Datum: centre of the wheel's axle; x forward, z up.

- Carries one driven wheel of a robot and lets it drop 8 mm into hollows.
- Runs on two upright 12 mm rods at x ±40, in a plane 40 mm inboard of the tyre's middle, with four bushes 14 mm outside and 15 mm long.
- Axle: 16 mm, 14 across horizontal flats that are 25 mm long. A separate cap closes on it from below with M5 screws at x ±15.
- At rest, rubber rings round the rods touch it at z 104.5. After the drop, others touch it 8 mm below its rest level, at z 24.5. Springs round the rods, 24 mm outside, press on its top with 45 N each.
- The chassis plate, z 15.5 to 20.5, has an opening 48 mm long and 52 wide.
- Tyre, 165 mm: 213 N upward, 145 N fore and aft at the floor.
- 400 a year, indoors.

The rods guide above the chassis plate and the axle lies below it, so the slider is a T: a crossbar 104 × 72 mm on the rods, and a leg 44 mm long that passes the opening with 2 mm at each end.

The bushes sit at the ends of the 72 mm bores, with 57 mm between their middles. The drive force of 145 N acts 122.5 mm below the lower pair. It puts 145 × 122.5/57 = 312 N on the upper pair and 457 N on the lower, or 229 N a bush. With the sideways load from the tyre's 40 mm offset, 213 × 40/57/2 = 75 N a bush, and 145 × 40/80/2 = 36 N from the drive force at the same offset, that becomes about 254 N, or 1.4 MPa over 12 × 15 mm.

The leg's slot is 16.2 mm wide and its roof rests on the upper flat. The foot ends 0.5 mm above the lower flat, so the cap grips the axle before it meets the slider.

I mill it from 20 mm aluminium 6061-T6 in two set-ups: profile, slot and a 48 × 52 mm window from the side, then bores and threads from the foot's end.

CAD program (build123d, mm):

```python
"""Slider. About the wheel's axle."""

from build123d import *

WHEEL_D = 165
AXLE_D, AXLE_FLATS, AXLE_Z = 16, 14, WHEEL_D / 2
BASE_Z = 98
PLATE_T = 5
BASE_TOP = BASE_Z + PLATE_T
GUIDE_PITCH = 80
STOP_RING = 4
DROOP = 8  # the robot stands on the upper stop rings; a spring keeps its wheel on the floor over a hollow
SLIDER = (104, 20, 72)
SLIDER_LEG = 44
AXLE_BOLT = 15
SLIDER_LOW = BASE_TOP + STOP_RING + DROOP
SLIDER_TOP = SLIDER_LOW + SLIDER[2]
BUSH = (14, 15)


def level(z):
    return Plane.XY.offset(z)


def side(y):
    """Sketch in x and z; it faces the robot's right."""
    return Plane.XZ.offset(-y)


def oblong(on, at, width, height, radius):
    with BuildSketch(on) as outline:
        with Locations(*at):
            RectangleRounded(width, height, radius) if radius else Rectangle(width, height)
    return outline.sketch


def outline_of(on, corners, grow=0):
    """A polygon; a corner's third number is its radius."""
    with BuildSketch(on) as outline:
        Polygon(*[c[:2] for c in corners], align=None)
        for corner in corners:
            if len(corner) > 2:
                fillet(outline.vertices().sort_by_distance((*corner[:2], 0))[0], corner[2])
        if grow:
            offset(amount=grow, kind=Kind.INTERSECTION)
    return outline.sketch


def rounds(d, at, on):
    with BuildSketch(on) as circles:
        with Locations(*at):
            Circle(d / 2)
    return circles.sketch


def cut(sketch, reach=12):
    extrude(sketch, amount=reach, both=True, mode=Mode.SUBTRACT)


def holes(d, at, on=Plane.XY, reach=12):
    cut(rounds(d, at, on), reach)


length, width, _ = SLIDER
low, top, foot = SLIDER_LOW - AXLE_Z, SLIDER_TOP - AXLE_Z, 0.5 - AXLE_FLATS / 2
half = [(SLIDER_LEG / 2, foot), (SLIDER_LEG / 2, low, 4.5), (length / 2, low, 1), (length / 2, top, 1)]
with BuildPart() as slider:
    extrude(outline_of(side(0), half + [(-c[0], *c[1:]) for c in reversed(half)]), amount=width / 2, both=True)
    cut(oblong(side(0), [(0, -8)], AXLE_D + 0.2, AXLE_FLATS + 16, 4.5))
    cut(oblong(side(0), [(0, (low + top) / 2)], 48, SLIDER[2] - 20, 8))
    holes(BUSH[0], [(k * GUIDE_PITCH / 2, 0) for k in (-1, 1)], level(top), SLIDER[2] + 1)
    holes(5, [(k * AXLE_BOLT, 0) for k in (-1, 1)], level(foot), 14)

result = slider.part
```
